- The part connects one end of an AA cell to a lead in a battery bay. It carries 0.3 A, and 0.6 A at a stall.
- Datum: the cell's axis at the bay's end wall; y points up.
- The bay's roof lies from y = 7.5 to 9.1 mm. Two slots go through it at the wall, each 3.3 mm wide and reaching 1 mm out from the wall, centred 2.4 mm either side of the axis.
- The cell touches on the axis: either its plus nub, 5.1 mm across, or a coil spring of 4.1 mm inside diameter that is soldered on.
- The lead ends in a receptacle for a 2.8 x 0.5 mm blade, 6.3 mm long. It is pushed on from above the roof, and needs about 1 mm of air below it.
- The contact goes in from below, and must stay put when the lead is pushed on or pulled off.
- Dry indoor air; 400,000 a year.

At 400,000 a year this is a stamping. The blade sets the strip at 0.5 mm, and nickel-plated DC01 steel is soft enough to fold and takes solder.

The plate is 10 x 12.5 mm and its shoulders bear under the roof, so pulling the lead off can't lift it. Pushing the lead on would drive it down. A 3 mm tag therefore goes through one slot and is folded over the roof by 4 mm after fitting.

The 2.8 mm blade stands in the other slot and reaches 7.5 mm above the roof, which is the receptacle's 6.3 plus 1.2 of air. Its corners are rounded to lead the receptacle on.

A dimple 0.7 mm high faces the cell. Its foot is 3.9 mm across, so it meets the plus nub at one end and centres the 4.1 mm spring at the other. One stamping serves both.

CAD program (OpenSCAD, mm):

```openscad
// Single contact.

$fn = 96;

THIN = 1.6;
BAY_ROOF = 19.6;
CELL_Z = 12.1;
STRIP_T = 0.5;
CONTACT = [10, 12.5];
TAG_W = 3;
TAG_L = 4;
TAG_R = 0.4;
TAB_W = 2.8;  // blade 2.8 x 0.5 (DIN 46244) beside the tag
TAB_X = 2.4;
TAB_FREE = 1.2;
RECEPTACLE = [1.8, 3.8, 6.3];
DIMPLE_D = 2.5;
DIMPLE_H = 0.7;
CONTACT_SHOULDER = BAY_ROOF - CELL_Z;  // from the cell's axis
TAG_FOLD = BAY_ROOF + THIN - CELL_Z;
TAB_TOP = TAG_FOLD + TAB_FREE + RECEPTACLE[2];
eps = 0.01;

function arc(c, r, from, to, n = 24) =
    [for (i = [0:n]) let (a = from + (to - from) * i / n) c + r * [cos(a), sin(a)]];

module rounded(size, r) {
    offset(r = r) offset(delta = -r) square(size, center = true);
}

module blank() {
    translate([0, CONTACT_SHOULDER - CONTACT[1] / 2]) rounded(CONTACT, 1);
    translate([TAB_X, TAB_TOP / 2]) rounded([TAB_W, TAB_TOP], 0.8);
}

// The tag from the side: up the plate, round the bend and forward.
module tag() {
    outer = TAG_R + STRIP_T;
    reach = TAG_FOLD - TAG_R;
    rotate([90, 0, 90])
        linear_extrude(TAG_W, center = true)
            polygon(concat(
                [[0, 0]],
                arc([reach, outer], outer, -90, 0),
                [[reach + outer, outer + TAG_L], [reach + TAG_R, outer + TAG_L]],
                arc([reach, outer], TAG_R, 0, -90),
                [[0, STRIP_T]]
            ));
}

// A 45 degree cone that rises from the floor, its foot sunk by eps.
module dimple(floor) {
    translate([0, 0, floor - eps])
        cylinder(h = DIMPLE_H + eps, r1 = DIMPLE_D / 2 + DIMPLE_H + eps, r2 = DIMPLE_D / 2);
}

// A contact plate with a dimple for the cell. Its back lies on z = 0 and y points up.
// The tag folds forward over the bay's roof; the tab stays upright.
module contact() {
    difference() {
        union() {
            linear_extrude(STRIP_T) blank();
            translate([-TAB_X, 0, 0]) tag();
            dimple(STRIP_T);
        }
        dimple(0);
    }
}

contact();
```
